Thin spring-steel shims on both faces of a damper piston bend to let oil through. Behind each stack stands one of these parts, to stop the bending before the shims are overstrained.

- Centre post: 15.95 mm.
- Next to it in the stack: two clamp shims, 19 mm across and 0.3 mm thick each; then pairs of 38, 44 and 48 mm.
- Behind it: a nut 24 mm across flats on one side of the piston, a 34 mm spacer on the other. One design serves both.
- Load: assume the whole damping force, 6.7 kN, at its rim.
- Works in oil up to 120 °C.
- Two per damper, 3,000 a year.

The nut side decides it, because there the rim overhangs most. A 38 mm washer on a 24 mm nut has 7 mm of overhang. The load per mm of the nut's circle is 6,700 / (π x 24) = 89 N, so the moment is 620 N mm per mm. At 3.5 mm thick that makes about 305 MPa. Aluminium such as 6061 would yield, so I take 42CrMo4 steel.

The diameter equals that of the 38 mm shims. Their edge meets the washer after bending through the 0.6 mm that the clamp shims leave, and there the bending is caught.

The bore is 16.2 mm, an easy slide on the post. With no chamfers or steps the washer works either way up, so it can't be fitted wrongly. It is turned from bar.

The model, in FreeCAD:

```python
"""Backing washer."""

import FreeCAD as App
import Part
from FreeCAD import Vector

WASHER_D, WASHER_T = 38, 3.5  # the shims bend over the clamp shims until this stops them
STACK_BORE = 16.2

washer = Part.makeCylinder(WASHER_D / 2, WASHER_T)
bore = Part.makeCylinder(STACK_BORE / 2, WASHER_T + 2, Vector(0, 0, -1))

result = washer.cut(bore)
Part.show(result)
```
